- Closes the rear half of an outdoor machine column, 300 wide and 240 deep, with its corners cut off by 70 at 45°.
- Heights are from the ground; x and y from the column's centre, y to the rear.
- Below, foam on a plinth seals the edge at z = 150. Above, foam under a lid seals the edge on a plane that passes z = 2,126 at y = 0 and falls 10° to the rear.
- The front covers end at y = -1. Side covers lap the outside at x = ±150.
- M5 spacers for support: x = ±148, y = 28, z = 260, 797, 1,560 and 1,924.
- Electronics inside reach y = 112 and need access from z = 210 to 1,510, 124 wide, through a removable door with M4 screws.
- On the rear face: 22 mm stop button at z = 1,600, 22 mm isolator at 1,720, M12 vent at 1,900, and an M6 earth point.
- IP54; knocks from people and trolleys. 100 a year.

One sheet of 2 mm 5052-H32 is laser-cut with all its openings and bent four times by 45°. A dented cover can then be replaced without a special tool. The bends have a 3 mm inner radius and stiffen the long panel.

The sides end at y = 1, which leaves a 2 mm seam to the front covers; the side covers lap it. The top is cut to the lid's 10° slope.

The door opening is 124 x 1,300 with 6 mm corners. Two millimetres of aluminium is too thin for a durable M4 thread, so twelve 5.4 mm holes take self-clinching nuts. They stand 7.5 mm outside the opening and 263 mm apart, which leaves a flat rim for foam between opening and bends.

Panel holes are 22.5 mm for button and isolator and 12.5 mm for the vent. Eight M5 clearance holes in the sides meet the spacers.

CAD program (CadQuery, mm):

```python
"""Back cover."""

import math
import cadquery as cq

CLEARANCE = {5: 5.5, 6: 6.6}
COLUMN_W, COLUMN_D, COLUMN_CORNER = 300, 240, 70
SKIN = 2
BEND_R = 3
SEAM = 2
PLINTH_H = 148
TOP_Z = 2128
TOP_SLOPE = 10
COVER_SCREW_Z = (260, 797, 1924)
HANGING_SCREW_Z = 1560
DOOR_OPENING, DOOR_Z, DOOR_LAP, DOOR_SCREWS = 124, (210, 1510), 15, 6  # on the back
PORT = (90, 28)
STOP_BUTTON_Z, ISOLATOR_Z, VENT_Z, BOND_AT = 1600, 1720, 1900, (62, 172)  # on the back


def octagon(grow=0.0):
    """The column's corners, anticlockwise from the left side."""
    x, y, lean = COLUMN_W / 2 + grow, COLUMN_D / 2 + grow, grow * math.tan(math.pi / 8)
    a, b = COLUMN_W / 2 - COLUMN_CORNER + lean, COLUMN_D / 2 - COLUMN_CORNER + lean
    return [(-x, -b), (-a, -y), (a, -y), (x, -b), (x, b), (a, y), (-a, y), (-x, b)]


COVER_TOP = TOP_Z - SEAM


def skin_line(grow=0.0):
    """The back half of the octagon, from the middle of one side to the middle of the other."""
    x = COLUMN_W / 2 + grow
    return [(x, SEAM / 2), *octagon(grow)[4:], (-x, SEAM / 2)]


def half_column(grow, radius):
    """The back half of the column as a solid, its bends rounded by radius."""
    return (
        cq.Workplane("XY", origin=(0, 0, PLINTH_H + SEAM))
        .polyline(skin_line(grow))
        .close()
        .extrude(TOP_Z - PLINTH_H - SEAM)
        .edges("|Z and (not <Y)")
        .fillet(radius)
    )


# a cover from the plinth up to the sloping top
cover = half_column(0, BEND_R + SKIN).cut(half_column(-SKIN, BEND_R))
slope = math.radians(TOP_SLOPE)
above = (
    cq.Workplane(cq.Plane(origin=(0, 0, COVER_TOP), xDir=(1, 0, 0), normal=(0, math.sin(slope), math.cos(slope))))
    .rect(2 * COLUMN_W, 2 * COLUMN_D)
    .extrude(100)
)
cover = cover.cut(above)

# door opening
back = cq.Workplane("XZ", origin=(0, COLUMN_D / 2, 0))
door_middle = (0, sum(DOOR_Z) / 2)
door = (
    back.center(*door_middle)
    .rect(DOOR_OPENING, DOOR_Z[1] - DOOR_Z[0])
    .extrude(SKIN)
    .edges("|Y")
    .fillet(6)
)
cover = cover.cut(door)

# screws through both sides
side_holes = (
    cq.Workplane("YZ", origin=(-COLUMN_W / 2, 0, 0))
    .pushPoints([(PORT[1], z) for z in (HANGING_SCREW_Z, *COVER_SCREW_Z)])
    .circle(CLEARANCE[5] / 2)
    .extrude(COLUMN_W)
)
cover = cover.cut(side_holes)

# holes in the back
DOOR_SCREW_X, DOOR_RUN = (DOOR_OPENING + DOOR_LAP) / 2, (DOOR_Z[1] - DOOR_Z[0] + DOOR_LAP) / (DOOR_SCREWS - 1)
buttons = back.pushPoints([(0, STOP_BUTTON_Z), (0, ISOLATOR_Z)]).circle(22.5 / 2).extrude(SKIN)  # IEC 60947-5-1 panel holes
bond = back.pushPoints([BOND_AT]).circle(CLEARANCE[6] / 2).extrude(SKIN)
vent = back.pushPoints([(0, VENT_Z)]).circle(12.5 / 2).extrude(SKIN)
door_nuts = (
    back.center(*door_middle)
    .rarray(2 * DOOR_SCREW_X, DOOR_RUN, 2, DOOR_SCREWS)
    .circle(5.4 / 2)  # for self-clinching nuts M4
    .extrude(SKIN)
)
cover = cover.cut(buttons).cut(bond).cut(vent).cut(door_nuts)

result = cover
```
